Wires run through the middle of a robot joint, inside a steel motor shaft that spins at up to 2020 rpm. They need a shield that turns with the joint's output and also carries the ring by which the output's angle is read.

Datum: the shield's front end, z = 0, pointing back. The output flange holds it in a 20.5 mm bore from z = 0 to 12.3, with two M3 set screws at z = 3. The motor shaft, 27 mm in bore, surrounds it from z = 13 to 154, and a lip that spins with it, 23.6 mm in bore, from there to z = 155. A 20 x 27 x 4 mm ball bearing, carried by the rotor, supports its back from z = 155. The code ring follows, bore 20.06 mm, from z = 159 to 161.5; the next part begins at z = 163.5.

Inside go a 6.8 mm cable with its plugs and a 3 mm lead, between guides of 17.6 mm bore. The front guide ends at z = -15, and a 27 mm bore leads from there to the shield. It must come out toward the back. 800 a year.

The load is small and the way through matters most, so this is a thin tube: drawn 6061-T6 with turned ends, 18 mm in bore. That is slightly wider than the guides at both ends. At the back the guide is only 0.8 mm away, so no plug catches on the tube's edge. At the front it ends 15 mm away, and a plug pushed in from there can drop and catch on the tube's end: tape the plugs in line behind a cord, and draw them through.

The body is 21 mm across, with a 1.5 mm wall, and clears the spinning shaft by 3 mm all round, and the lip behind it by 1.3 mm.

The front 14 mm are turned to 20.46 mm and slide into the flange's bore. The larger body lies behind them, so the tube draws out backward once the set screws are loose.

At z = 155 the outside steps down to 20.01 mm. The bearing's inner ring is pressed on against that step, and the code ring is bonded on behind it. The wall is 1 mm here. The tube ends at z = 162.7, 0.8 mm before the next part.

CAD program (CadQuery, mm):

```python
"""Cable tube 32. Its front end, z = 0 in the brief, lies at z = -95 here; z points back in both."""

import cadquery as cq

PLAY = 0.02
BEARING_PRESS = 0.004
RUNNING_GAP = 0.5
TUBE_BEARING_WIDTH = 4
PLATE_RIM, PLATE_SPIGOT = 4, 2.5
READER = 2.6
READ_GAP = 0.4
OUTPUT_RING_THICK = 2

gear_z, gear_length = -36, 42
bulkhead = 15
tube_r, tube_nose = 10, 17
stack, end_turns, post = 32, 5, 40

spline_z = gear_z - gear_length
floor = gear_z + bulkhead
stack_z = floor + end_turns + 1.5
plate_z = stack_z + stack + end_turns + 0.5
sleeve_top = plate_z + PLATE_SPIGOT
board_z = sleeve_top + PLATE_RIM + post
ring_top = board_z - READER - READ_GAP
tube_bore, tube_seat = tube_r - 1, tube_r + 0.25
tube_bearing_z = ring_top - OUTPUT_RING_THICK - RUNNING_GAP - TUBE_BEARING_WIDTH


def cable_tube():
    """Set screws hold its front in the output flange, and its back runs in the bearing that the rotor carries; it draws out backward with its code ring."""
    front, step, top = spline_z - tube_nose, spline_z - 3, ring_top + 1.2
    seat, body, journal = tube_seat - PLAY, tube_r + 0.5, tube_r + BEARING_PRESS
    return (
        cq.Workplane("XZ")
        .polyline([
            (tube_bore, front), (seat, front), (seat, step), (body, step + 1),
            (body, tube_bearing_z), (journal, tube_bearing_z), (journal, top), (tube_bore, top),
        ])
        .close()
        .revolve(360, (0, 0), (0, 1))
        .faces("<Z or >Z")
        .edges()
        .chamfer(0.3)
    )


result = cable_tube()
```
